A 14.6 kg battery pack drops onto two upright box tubes in a spraying drone. We need the piece that closes each tube's top, leads the pack on and carries it. Take the centre of the tube's sawn top as datum. The tube is 45 x 40 mm outside with a 2 mm wall. One 40 mm wide face looks at the pack; the opposite one lies against a beam whose top is 2 mm above the datum. The pack's groove is 40.6 mm wide, reaches 8 mm in from the tube's face, and its ceiling must come to rest 26 mm above the datum. A spring barb 18 mm wide, standing 3 mm past the tube's face, has to slide by on the way down. Each piece carries 72 N at rest, 130 N at full thrust with the spray tank full, and 264 N at full thrust with it empty. It gets wet with spray. We need 2,000 a year.

The pack is lowered by hand and half blind, so the part has to find the groove first and carry the weight afterwards. I mould it in PA6-GF30, which is stiff and slides well on the pack's plastic.

A 2 mm plate covers the tube and ends level with the beam, with 0.5 mm of play to it. From the plate a nose rises 24 mm. It narrows from 40 to 24 mm across the groove, so the pack can start 8 mm off to either side. The groove's ceiling lands on the nose's top, on about 24 x 2.5 mm; 264 N there is only 4.4 MPa.

A channel about 21 mm wide and just over 3 mm deep runs down the front for the barb. Where it passes the plate it is only 1 mm deep: at its full depth it would cut past the tube's 2 mm wall and leave a slot of about 20 x 1.1 mm open into the tube. So the plate ends on the tube's wall and shuts the tube, and the plate's edge stays behind the tube's face, so the barb's square top cannot hook under it when the pack is lifted out. On the way down the barb's sloping underside rides in over both edges. Two 7 mm tongues go inside the tube's walls and locate the cap for gluing. They have 0.2 mm to each wall at their roots, which makes them 40.6 mm long and 35.6 mm over both. With only 0.03 mm many caps would not go in, since an extruded tube varies by more than that, and the glue would have no room. Two pockets from below core out the thick foot of the nose, against sink marks.

CAD program (FreeCAD, mm):

```python
"""Guide cap. Its tapered nose leads the battery's groove onto the guide, and carries the pack.

The origin lies 33 mm below the centre of the tube's sawn top; -x faces the pack."""

import math
import FreeCAD as App
import Part
from FreeCAD import Vector

SIDES = (1, -1)  # left, right


def tan(degrees):
    return math.tan(math.radians(degrees))


def oblong(x0, x1, y0, y1, z, by=0):
    """A rectangular wire at height z, with every side moved inward by so much."""
    x0, x1 = min(x0, x1) + by, max(x0, x1) - by
    y0, y1 = min(y0, y1) + by, max(y0, y1) - by
    return Part.makePolygon([Vector(x0, y0, z), Vector(x1, y0, z), Vector(x1, y1, z), Vector(x0, y1, z), Vector(x0, y0, z)])


BEAM_H = 70
DECK = BEAM_H / 2
GUIDE_W = 45
GUIDE_D = 40
GUIDE_WALL = 2
GUIDE_TOP, GUIDE_NOSE, GUIDE_LEAD = DECK - 2, (8.5, 24), (5.5, 8)  # depth and height of the nose on its cap, and its taper on the pack's side and at each side of the groove
GUIDE_CAP_PLAY = 0.5  # between the cap and the beam
BARB = (4, 18)  # reach and width of the battery's latches, which pass through a channel in each cap; the reach counts from the pack's side, 1 mm short of the tube's face
BARB_SILL = 1  # depth of that channel where it passes the plate, which so ends on the tube's wall


def drafted(x0, x1, y0, y1, z0, z1, draft, by=0):
    """A prism that narrows from z0 to z1."""
    return Part.makeLoft([oblong(x0, x1, y0, y1, z0, by), oblong(x0, x1, y0, y1, z1, by + abs(z1 - z0) * tan(draft))], True, True)


def brick(x0, x1, y0, y1, z0, z1):
    return Part.makeBox(x1 - x0, y1 - y0, z1 - z0, Vector(x0, y0, z0))


def guide_cap_cores():
    inner = -GUIDE_W / 2
    cores = []
    for s in SIDES:
        cores.append(Part.makeLoft([oblong(inner + 3, inner + 6.2, s * 12.6, s * 15.7, GUIDE_TOP), oblong(inner + 4.8, inner + 5.9, s * 12.9, s * 14, DECK + 12)], True, True))
    return cores


x, y, (deep, high), (across, along) = GUIDE_W / 2, GUIDE_D / 2, GUIDE_NOSE, GUIDE_LEAD
plate = brick(-x, x - GUIDE_CAP_PLAY, -y, y, GUIDE_TOP, DECK)
nose = Part.makeLoft([oblong(-x, deep - x, -y, y, DECK), oblong(across - x, deep - x - 0.4, along - y, y - along, DECK + high)], True, True)
tongues = []
for s in SIDES:  # two tongues locate it in the tube, with room for glue and for the tube's tolerance
    tongues.append(drafted(GUIDE_WALL - x, x - GUIDE_WALL, s * (y - 2 * GUIDE_WALL), s * (y - GUIDE_WALL), GUIDE_TOP, GUIDE_TOP - 7, 1, by=0.2))
cap = plate.multiFuse([nose] + tongues)
for core in guide_cap_cores():
    cap = cap.cut(core)
cap = cap.cut(drafted(-x - 2, BARB[0] - x - 0.6, -BARB[1] / 2 - 1.5, BARB[1] / 2 + 1.5, DECK + high, GUIDE_TOP - 1, 0.6))
cap = cap.fuse(brick(BARB_SILL - x, BARB[0] + 1 - x, -BARB[1] / 2 - 2, BARB[1] / 2 + 2, GUIDE_TOP, DECK))  # under the channel the plate runs on to the tube's wall, and shuts the tube

result = cap.removeSplitter()
Part.show(result)
```
